- Job: the single front roller of a canister vacuum cleaner, running in a swivelling fork.
- Datum: the roller's axis, which lies 17.5 mm above the floor.
- Turns on a fixed steel pin, 3 mm in diameter.
- The fork's cheeks are 14.5 mm apart at the pin. The plate above has its underside 18.7 mm over the axis.
- Load: 132 N at worst, if three times the 4.5 kg cleaner lands on this roller alone.
- Runs on hard floors and carpet, in household dust, without grease.
- 100,000 a year.

The axis height fixes the diameter at 35 mm, which leaves 1.2 mm under the fork's plate. I mould it in PP, which runs dry on a steel pin. A solid roller would sink and cool slowly, so it is a 13 mm wide rim about 2 to 2.5 mm thick, a 2.4 mm web in the middle and a slim hub.

The hub is 14 mm long, so it keeps the rim off the cheeks with 0.2 mm of play a side. On the pin, 132 N / (3 × 14 mm) is about 3 MPa, which PP bears. The bore is 3.25 mm in the middle and opens slightly to both ends.

The tread is crowned by 0.4 mm. The tool parts at the crown, so rim, hub and bore all have draft from there to either side and no slide is needed.

CAD program (CadQuery, mm):

```python
"""Caster roller."""

import cadquery as cq

PIN_FREE = 3.25
ROLLER_R = 17.5

half = [(PIN_FREE / 2 + 0.07, 7), (3.7, 7), (3.9, 1.2), (ROLLER_R - 2.6, 1.2), (ROLLER_R - 2.4, 6.5), (ROLLER_R - 0.4, 6.5)]

result = (
    cq.Workplane("XZ")
    .polyline([*half, (ROLLER_R, 0), *[(r, -z) for r, z in half[::-1]], (PIN_FREE / 2, 0)])
    .close()
    .revolve(360, (0, 0, 0), (0, 1, 0))
    # the two rims of the tread, next in radius to its crown
    .edges("%CIRCLE")
    .edges(cq.selectors.RadiusNthSelector(-2))
    .fillet(1)
)
```
